Everything in a small robot claw hangs on this piece. Datum: the claw's mounting face (x = 0) and its centre line (y = 0), in mm.
- Mounting: two M3 screws at x 9.5, y ±5, between feet whose bends reach x 3.
- Servo above, shaft down through the piece at (28, 14.25). Round the shaft is a 12 mm boss. Four posts on M3 screws hold the servo at x 23 and 33, y 0 and 48.5.
- A toothed crank on the shaft meshes with a second one, pivoted on an M3 screw at (28, -14.25). The centre distance must hold to about 0.1.
- Two more M3 pivots at (49, ±5).
- The fingers move in the same layer. Their heels, 4.5 in radius, swing about pins that go from (59, 15.3) shut to (42.5, 41.6) open, and mirrored on the other side.
- Load: 0.16 N m bending it at the mounting.
- 1,500 a year.

All the interfaces lie in one plane, so the piece is a flat plate: 3 mm 5052, laser-cut. At the 20 mm wide heel the load gives 160 / 30 = 5 MPa.

The gear centres are the hard part. Servo ears are loose on their screws, so they can't locate the shaft. The boss does it, in a 12.1 mm pilot that is reamed in the same jig as the three pivots. The post holes stay at 3.2 mm so that they don't fight the pilot, and a small countersink leads the boss in.

An 18 mm wide arm reaches out to y 53 for the far posts. Its front edge is at x 37; the open finger's heel comes to x 38, so 1 mm is left. The heel starts at x 4, 1 mm clear of the feet's bends, and the nose ends 4.5 mm past the front pivots. There is a slot in the servo arm, and two round holes lie on the centre line. Corners are rounded to 2 mm, and the plate is tumbled.

CAD program (CadQuery, mm):

```python
"""Claw frame."""

import cadquery as cq

M3_HOLE = 3.2
EDGE = 0.3                   # width of the countersink round the pilot
SHAFT_OFFSET = 10            # shaft from the middle of the case
EAR_PITCH_X, EAR_PITCH_Y = 48.5, 10
CORNER_R = 2
PLATE = 3
FOOT_T = 1.5
FOOT_W = 20
FOOT_SCREW_X, FOOT_SCREW_PITCH = 9.5, 10
MODULE = 1.5
TEETH = 19
GEAR_X, GEAR_Y = 28, MODULE * TEETH / 2
GUIDE_X, GUIDE_Y = 49, 5
GUIDE_EYE = 8
PIVOT_HOLE = 3.05
SERVO_ARM_W, SERVO_ARM_END, SLOT_W, FRAME_SIDE = 18, 53, 7, 23
FRAME_HOLES = ((17, 3.5), (41, 8))   # place and size on the centre line
PILOT_HOLE, SLOT_FROM = 12.1, 9.5    # reamed with the pivots: it takes the servo's boss and sets the gears' centre distance
POST_D = 6
EARS = [(-SHAFT_OFFSET + i * EAR_PITCH_X / 2, j * EAR_PITCH_Y / 2) for i in (-1, 1) for j in (-1, 1)]
POSTS = [(GEAR_X + y, GEAR_Y - x) for x, y in EARS]
FRAME_PIVOTS = [(GEAR_X, -GEAR_Y), (GUIDE_X, -GUIDE_Y), (GUIDE_X, GUIDE_Y)]
FOOT_SCREWS = [(FOOT_SCREW_X, j * FOOT_SCREW_PITCH / 2) for j in (-1, 1)]

heel, nose = 2 * FOOT_T + 1, GUIDE_X + GUIDE_EYE / 2 + 0.5
back, front = GEAR_X - SERVO_ARM_W / 2, GEAR_X + SERVO_ARM_W / 2

slot = (
    cq.Workplane("XY", origin=(GEAR_X, GEAR_Y + SLOT_FROM, 0))
    .box(SLOT_W, POSTS[0][1] - GEAR_Y - SLOT_FROM - POST_D / 2 - 1, PLATE, centered=(True, False, False))
    .edges("|Z").fillet(1)
)

frame = (
    cq.Workplane("XY")
    .polyline([(heel, -FOOT_W / 2), (back, -FRAME_SIDE + 2), (front, -FRAME_SIDE + 2), (nose, -FOOT_W / 2 + 1), (nose, FOOT_W / 2 - 1), (front, FRAME_SIDE + 1),
               (front, SERVO_ARM_END), (back, SERVO_ARM_END), (back, FRAME_SIDE + 1), (heel, FOOT_W / 2)])
    .close()
    .extrude(PLATE)
    .edges("|Z").fillet(CORNER_R)
    .cut(slot)
    .faces(">Z").workplane(origin=(0, 0, PLATE))
    .pushPoints([(GEAR_X, GEAR_Y)]).cskHole(PILOT_HOLE, PILOT_HOLE + 2 * EDGE, 90)
    .pushPoints(POSTS + FOOT_SCREWS).hole(M3_HOLE)
    .pushPoints(FRAME_PIVOTS).hole(PIVOT_HOLE)
)
for x, d in FRAME_HOLES:
    frame = frame.pushPoints([(x, 0)]).hole(d)

result = frame
```
